The tail of a toy robot car rests on one swivelling roller. This piece carries the roller and turns under a fixed flange.

Origin on the floor, on the swivel axis. The flange's underside is at z = 32.5. Sixteen 2.5 mm balls run against it on a 7 mm radius and need a track here. A pin with a 5.5 mm shoulder passes up the axis; its head, 8 mm across, lies below z = 29.4. Four screw heads hang from the flange at (±15, ±11.5), 5.6 mm across and down to z = 30.1, and must be passed at every angle.

The roller is 25 mm in diameter, with a hub 22.4 mm long on a 4 mm axle. It must swing round behind the car by itself and stay within 30 mm of the swivel axis. A knock puts 8.8 N on it. Dry indoor floors; 20,000 a year.

A ball track, a crown and two arms can all be drawn from one piece of 1 mm steel strip. At this volume a press tool pays, and the steel track resists the balls better than plastic would. It is zinc plated.

The axle sits 13 mm behind the swivel, so a side push on the roller has a longer lever than the friction at the balls' 7 mm. The roller then reaches 25.5 mm from the axis.

The arms are 23 mm apart inside, which leaves the hub 0.3 mm a side. Each ends in a 5 mm radius round a 4.1 mm hole. Half the knock on one hole gives 4.4 / (4 x 1) = 1.1 MPa.

The crown's top lies at z = 30.6, higher than the bottoms of the screw heads. Its rear corners would strike them if square, so the edge is bent on a 3 mm radius and drops below them there. A 5 mm skirt round the front stiffens the crown.

CAD program (build123d, mm):

```python
"""Caster fork."""

import math
from build123d import *

UP = (Align.CENTER, Align.CENTER, Align.MIN)
PLATE_Z = 44.5
SHORT_POST = 11.0
CASTER_T = 1.0
FLANGE_Z = PLATE_Z - SHORT_POST - CASTER_T
BALL_D = 2.5
RACE_R = 7.0
FORK_R, FORK_GAP, FORK_BEND, FORK_REAR, SKIRT, EAR_R = 12.5, 1.9, 3.0, 10.5, 5.0, 5.0
FORK_TOP = FLANGE_Z - FORK_GAP
TRAIL = 13.0
ROLLER_R = 12.5
AXLE_D = 4.0
KINGPIN_SHOULDER = 5.5


def polar(radius, degrees):
    return radius * math.cos(math.radians(degrees)), radius * math.sin(math.radians(degrees))


def pressed(points, radius):
    """Half section of sheet whose underside runs through the points."""
    with BuildSketch(Plane.XZ) as section:
        with BuildLine():
            FilletPolyline(*points, radius=radius)
            offset(amount=CASTER_T, side=Side.LEFT)
        make_face()
    return section.sketch


RACE_EDGE = FORK_R - FORK_BEND - 0.05
RACE_FORM = [(0, FORK_TOP - CASTER_T), (RACE_R - 2, FORK_TOP - CASTER_T), (RACE_R, FLANGE_Z - BALL_D - CASTER_T - 0.16),
             (RACE_R + 2, FORK_TOP - CASTER_T), (RACE_R + 2.8, FORK_TOP - CASTER_T)]


def fork_form(inset):
    """The drawn cup before trimming, solid: its outside, or with an inset of one thickness its inside."""
    with BuildPart() as form:
        with BuildSketch():
            Circle(FORK_R - inset)
            Rectangle(2 * TRAIL, 2 * (FORK_R - inset), align=(Align.MIN, Align.CENTER))
        extrude(amount=FORK_TOP - inset)
        fillet(form.edges().group_by(Axis.Z)[-1].sort_by(Axis.X)[:-1], FORK_BEND - inset)
    return form.part


def fork_cup():
    """The fork as it leaves the drawing die, with the ball race in its crown."""
    with BuildPart() as race:
        revolve(pressed(RACE_FORM, 2.5), Axis.Z)
        Cylinder(RACE_EDGE, PLATE_Z, align=UP, mode=Mode.INTERSECT)
    with BuildPart() as cup:
        add(fork_form(0))
        add(fork_form(CASTER_T), mode=Mode.SUBTRACT)
        Cylinder(RACE_EDGE, PLATE_Z, align=UP, mode=Mode.SUBTRACT)
        add(race.part)
    return cup.part


with BuildPart() as fork:
    add(fork_cup())
    Hole(KINGPIN_SHOULDER / 2 + 0.1)
    with BuildSketch(Plane.XZ) as side:
        low = FORK_TOP - SKIRT
        ear = [(TRAIL + x, ROLLER_R + z) for x, z in (polar(EAR_R, a) for a in (220, 300, 20))]
        with BuildLine():
            Polyline(ear[2], (FORK_REAR, low - 1), (FORK_REAR, PLATE_Z), (-FORK_R - 1, PLATE_Z), (-FORK_R - 1, low), (-4, low), ear[0])
            ThreePointArc(*ear)
        make_face()
        with Locations((TRAIL, ROLLER_R)):
            Circle(AXLE_D / 2 + 0.05, mode=Mode.SUBTRACT)
    extrude(amount=FORK_R + 1, both=True, mode=Mode.INTERSECT)

result = fork.part
```
